A serving robot holds a two-tier tray rack on its two palms. This part joins rack and palms. It gets wiped wet every day and is in sight of guests.

Datum: middle of the rack, at the height of the palms' flat tops. Each palm is a steel block 20 mm wide with two M6 threads, at x ±120.1, 57.4 mm behind the datum, and x ±117.3, 37.6 mm behind. The rack's side frames have their inner faces at x ±195.5, with 5.5 mm holes 17 mm below the datum and 52 mm in front and behind; midway between them a cable plug needs a 12 mm passage. The upper pan's underside hangs 8.8 mm above the palms, and screw heads must clear it too. Rack, pans and food weigh 114 N; a guest may lean with another 150 N. Make 120 a year.

Between palms and pan there are 8.8 mm, and an M6 button head takes 3.3 of them. A 3 mm sheet leaves 2.5 mm, so the bearer is a flat plate with one tab folded down at each end. Type 304, laser-cut and passivated, stands the wet cloth.

It is 391 mm wide, to fill the space between the frames, and 150 mm deep, so that the M5 holes at ±52 mm have metal round them. The tabs reach 29 mm below the palms' tops, with the cable's 12 mm hole in the middle.

With a centred lean each side carries 132 N, 75 mm outside the palm screws: 9.9 N m. Across the whole depth, less two holes, that is about 48 MPa. An opening of 160 x 100 mm between the palms saves nearly 0.4 kg; the 50 mm of sheet beside it see about 132 MPa, still under yield.

A guest leans on an edge, though. With the whole 150 N on one side frame, that side carries 207 N: 15.5 N m, about 76 MPa at the screws. Towards the other palm the moment falls, and beside the opening it gives up to 182 MPa. Type 304 yields at about 210 MPa, so little is left.

At a front corner the same lean stands 186 mm ahead of the screws' middle and twists the sheet as well. With the weight's share that is 30.5 N m, about 68 MPa of shear across the whole depth, or 140 MPa together with the bending. The palms hold the sheet only near their screws, so the peak there is higher, and these sums don't give it. Hang 150 N on a front corner of the first loaded rack; if the bearer stays bent, make it of 4 mm sheet, which still leaves 1.5 mm over the screw heads. The M5 screws through frames and tabs must then be 16 mm long instead of 12, or they end inside their lock nuts.

CAD program (CadQuery, mm):

```python
"""Rack bearer. Lies on the palm blocks, with a tab down to each side frame."""

import math
import cadquery as cq

ARM_WALL = 3.5
CLEAR = {3: 3.4, 4: 4.5, 5: 5.5, 6: 6.6, 8: 9}  # clearance holes
SHOULDER_X = 142
SHOULDER_Y = -15
FOREARM_RISE = 27
CORE_TOE = 8
CORE_CORNER_Z = 874
BAR = 20
ARM_FLOAT = 1.5  # between the arm's wall and the steel, for the scatter of the moulding
CORE_X = SHOULDER_X + ARM_WALL + ARM_FLOAT + BAR / 2
PALM_SCREWS = (14, 34)
ARM_WAY = 12
RACK_HALF = 198
RACK_Y = -335
RACK_T = 2.5
BEARER_Z, BEARER_T, BEARER_WIDE, BEARER_TAB, RACK_SCREW_Z, RACK_PITCH = 1012, 3, 150, 32, 995, 104
CORE_REACH = (BEARER_Z - BAR / 2 - CORE_CORNER_Z) / math.tan(math.radians(FOREARM_RISE))  # the lower leg, seen from above
SIDES = (1, -1)


def sin(degrees):
    return math.sin(math.radians(degrees))


def cos(degrees):
    return math.cos(math.radians(degrees))


def palm_point(side, y):
    """Seen from above, y along the palm block from the front end of the arm's core."""
    along = CORE_REACH + y
    return side * (CORE_X - sin(CORE_TOE) * along), SHOULDER_Y - cos(CORE_TOE) * along


def folded(length, wide, tab, thick):
    """A sheet with a tab down at each end, its top at z = thick; each square bend has one thickness as its inner radius."""
    outer = (
        cq.Workplane("XY", origin=(0, 0, thick - tab))
        .box(length, wide, tab, centered=(True, True, False))
        .edges("|Y and >Z")
        .fillet(2 * thick)
    )
    inner = (
        cq.Workplane("XY", origin=(0, 0, thick - tab))
        .box(length - 2 * thick, wide, tab - thick, centered=(True, True, False))
        .edges("|Y and >Z")
        .fillet(thick)
    )
    return outer.cut(inner)


RACK_BOLTS = [(u * RACK_PITCH / 2, 0) for u in SIDES]
PALM_BOLTS = [palm_point(side, y) for side in SIDES for y in PALM_SCREWS]

window = cq.Workplane("XY").rect(160, BEARER_WIDE - 50).extrude(BEARER_T).edges("|Z").fillet(20)
palm_holes = (
    cq.Workplane("XY")
    .pushPoints([(x, y - RACK_Y) for x, y in PALM_BOLTS])
    .circle(CLEAR[6] / 2)
    .extrude(BEARER_T)
)
tab_holes = (
    cq.Workplane("YZ", origin=(0, 0, RACK_SCREW_Z - BEARER_Z))
    .pushPoints(RACK_BOLTS)
    .circle(CLEAR[5] / 2)
    .moveTo(0, 0)
    .circle(ARM_WAY / 2)
    .extrude(RACK_HALF, both=True)
)

result = (
    folded(2 * (RACK_HALF - RACK_T), BEARER_WIDE, BEARER_TAB, BEARER_T)
    .cut(window)
    .cut(palm_holes)
    .cut(tab_holes)
)
```
